- Carries four spinning jar stations round a planetary mill at 197 rpm. One a machine, 60 a year.
- Datum: its underside, z = 0, on the axis; first station at 0 degrees.
- Drive: a flange of 130 below, with a spigot of 60 x 15 and six M12 threads on a circle of 100.
- Stations: every 90 degrees at radius 195. Each has a bearing block with a body of 130 hanging through and a flange of 170 on top, held by four M10 screws on a circle of 150, at 45 degrees.
- Idler pins below: radius 153, 30.08 degrees on from each station; spigot 30 x 11, M12 screw from above.
- Gears mesh 108 to 138 below and must stay aligned.
- A fixed wall, 560 inside and 572 outside, reaches up to z = 6. Slurry must not pass over it.
- Grease nipple above and grease tube below share an M10 hole at radius 108, 45 degrees.
- Each station pulls outward with 5.2 kN at z = 250.

Each station bends the plate with 5.2 kN x 238 mm = 1.24 kN m. The weakest line runs through two opposite block holes. Counting only the 173 mm of plate left between them, the centre bore and two screw holes, at 25 thick, the stress averages 1.24 x 10⁶/18,000 = 69 MPa. S355 carries that with a wide margin.

Flatness matters more. A seat 0.1 out over its 170 would shift the lower edge of a gear, 163 below it, by nearly 0.1. So the disc is plasma cut from 30 mm plate and faced on both sides to 25.

The diameter is 600, which covers the fixed wall by 14 all round. A groove in the underside, 554 to 578 in diameter and 8 deep, takes the wall's edge with 3 on each side and 2 above. Packed with grease, it should keep slurry out.

The block holes are 130 and their M10 threads run the full 25. Idler pins sit in pockets of 30 x 12, so spigots and not screws locate them. The finish is blackening, which adds no thickness to the seats.

The part in CadQuery (millimetres):

```python
"""Turntable."""

import math
import cadquery as cq

PLATE = 6
CASE_BORE = 560
LABYRINTH_W = 12
LABYRINTH_H = 8
LABYRINTH_D = CASE_BORE + PLATE
MODULE = 3
SUN_TEETH = 72
IDLER_TEETH = 30
PLANET_TEETH = 36
ORBIT, STATIONS, TABLE_D, TABLE_T = 195, 4, 600, 25
IDLER_ORBIT, IDLER_REACH = MODULE * (SUN_TEETH + IDLER_TEETH) / 2, MODULE * (PLANET_TEETH + IDLER_TEETH) / 2
IDLER_ANGLE = math.degrees(math.acos((ORBIT**2 + IDLER_ORBIT**2 - IDLER_REACH**2) / (2 * ORBIT * IDLER_ORBIT)))
NIPPLE_AT = (
    MODULE * SUN_TEETH / 2 * math.cos(math.radians(45)),
    MODULE * SUN_TEETH / 2 * math.sin(math.radians(45)),
)  # its tube presses grease into the sun's tooth gaps
TABLE_PCD = 100
TABLE_SPIGOT = 60
BLOCK_D = 130
BLOCK_PCD = 150
PIN_SPIGOT = 30
PIN_SUNK = 12


def polar(radius, angle):
    return radius * math.cos(math.radians(angle)), radius * math.sin(math.radians(angle))


block_bolts = [
    (x + dx, y + dy)
    for x, y in (polar(ORBIT, i * 360 / STATIONS) for i in range(STATIONS))
    for dx, dy in (polar(BLOCK_PCD / 2, 45 + i * 90) for i in range(4))
]

table = (
    cq.Workplane("XY")
    .circle(TABLE_D / 2)
    .circle(TABLE_SPIGOT / 2)
    .extrude(TABLE_T)
)

labyrinth = (
    cq.Workplane("XY")
    .circle((LABYRINTH_D + LABYRINTH_W) / 2)
    .circle((LABYRINTH_D - LABYRINTH_W) / 2)
    .extrude(LABYRINTH_H)
)
table = table.cut(labyrinth)  # packed with grease

table = (
    table.faces(">Z").workplane(origin=(0, 0, 0))
    .polarArray(TABLE_PCD / 2, 0, 360, 6).hole(13.5)
    .polarArray(ORBIT, 0, 360, STATIONS).hole(BLOCK_D)
    .pushPoints(block_bolts).hole(10)  # M10
    .pushPoints([NIPPLE_AT]).hole(10)  # M10
)

# idler pins, sunk from below, where the workplane's y axis points backwards
table = (
    table.faces("<Z").workplane(origin=(0, 0, 0))
    .polarArray(IDLER_ORBIT, -IDLER_ANGLE, 360, STATIONS)
    .cboreHole(13.5, PIN_SPIGOT, PIN_SUNK)
)

result = table
```
